Under one corner of a drive's circuit board, the power converters' small parts hang over metal with only a thin coat of paint. Fill that space with something that insulates them and keeps them from rattling.

Positions are from the drive's centre. The board's lower face is 3.0 mm above the base's flat floor, and the parts are 1.2 to 1.5 mm tall. They lie within x = 33 to 60 and y = 23 to 42 mm. Round this area stand a heat pedestal, 8 x 8 mm at (35, 33), and bosses about 5 mm across at (43.3, 23), (56.2, 45.9), (28.2, 41.2) and (60, 19.4). All of these must stay clear.

The piece is laid on the base before the board is screwed down, and must not lift the board. The case runs at up to 60 °C for five years. 5 million a year.

The parts' tips hang 1.5 to 1.8 mm above the floor. Foam 2 mm thick is pressed in by 0.2 to 0.5 mm, or 10 to 25%. That holds the parts still with little force on the board. Between the parts the foam stays 1 mm short of the board, so it does not lift it.

The outline covers most of the area and steps round what stands in it. It passes the heat pedestal at 2.5 mm on one side and 1 mm on the other, and the nearest boss at a little over 1 mm. Hand or machine placing can be off by that much without foam creeping under a seat. Corners are rounded at 1 mm.

It is cut from adhesive-backed sheet with a steel-rule die. The adhesive keeps it on the floor while the board comes down. One flat thickness means one cut and no forming.

The part in CadQuery (millimetres):

```python
"""Board foam."""

import cadquery as cq

FOAM_T = 2


def foam_outline():
    """The board's small parts press into it"""
    points = [(41.5, 29), (47, 29), (47, 23), (60, 23), (60, 42), (33, 42), (33, 38), (41.5, 38)]
    return cq.Workplane("XY").polyline(points).close()


result = foam_outline().extrude(FOAM_T).edges("|Z").fillet(1)
```
